Before a sewer crawler is lifted off its carriage, each leg's drive shaft must be held at one angle. A person presses a knob and rolls the wheels until a pin drops into the shaft. Design that pin. Heights are from the leg's top face, in mm.

- Shaft: axis at −34, 14.5 round, with a 4.2 hole across it.
- Guide: a 4.02 bore down to the shaft, widened to 6.5 above −10.5.
- Spring, 4.8 inside and 6 outside, standing on the step at −10.5 and 9 long when fitted; it lifts the pin.
- Cover plate on the leg: 1.5 thick, with a 5.3 hole, keeping the pin in.
- Knob: sits at 4 when up, held by an M2.5 screw, and travels 2.5 down.
- Locked, the pin resists 3 N m from hand-pushed wheels.
- No sewage may pass into the leg.

The pin slides in a wet, gritty place, so it is stainless, and its small round steps suit turning from 303 bar.

Raised, its tip stands at −26.4, clear of the shaft by 0.35 mm. Pressed, it enters the hole by 2.15. At the shaft's surface 3 N m is 414 N, and the 3.96 mm stem shears with 34 MPa.

A collar 6.3 mm round, from −1.5 to 0, does two jobs: the spring pushes on its underside, and the cover plate stops its top. Below the collar the stem thickens to 4.6 and centres the spring. Above it a 5 mm neck passes the plate and ends at 4, where an M2.5 thread takes the knob's screw.

For the water there is a groove at −15, 2.5 mm at its root. A 1 mm O-ring in it is squeezed by about 24%, and stays inside the narrow bore through the whole travel.

The part in CadQuery (millimetres):

```python
"""Lock pin."""

import math
import cadquery as cq

AXLE_RISE = 155
PITCH = {1.6: 0.35, 2: 0.4, 2.5: 0.45, 3: 0.5, 4: 0.7, 5: 0.8, 6: 1}
LEG_TOP = 189
KNOB_THREAD = 4
LOCK_BASE_T = 1.5
LOCK_TRAVEL = 2.5
LOCK_COLLAR = 1.5


def half_section(*points):
    """The section of a turned piece, through corners (diameter, z)."""
    return cq.Workplane("XZ").polyline([(d / 2, z) for d, z in points]).close()


def cutter(*points):
    return half_section(*points).revolve(360, (0, 0), (0, 1))


def tapped(m, depth):
    """A blind thread, with its tap drill going two pitches deeper."""
    core, floor = m - PITCH[m], -depth - 2 * PITCH[m]
    return cutter((0, 0), (m, 0), (m, -depth), (core, -depth), (core, floor), (0, floor - core / 2 * math.tan(math.radians(20))))


tip, top = AXLE_RISE + 7.6 - LEG_TOP, LOCK_BASE_T + LOCK_TRAVEL
pin = (
    half_section((0, tip), (3.96, tip), (3.96, -15.7), (2.5, -15.7), (2.5, -14.3), (3.96, -14.3), (3.96, -7.5), (4.6, -7), (4.6, -LOCK_COLLAR), (6.3, -LOCK_COLLAR), (6.3, 0),
                 (5, 0), (5, top), (0, top))
    .revolve(360, (0, 0), (0, 1))
    .faces("<Z").edges().chamfer(0.4)
    .faces(">Z").edges().chamfer(0.2)
    .cut(tapped(2.5, KNOB_THREAD).translate((0, 0, top)))
)

result = pin
```
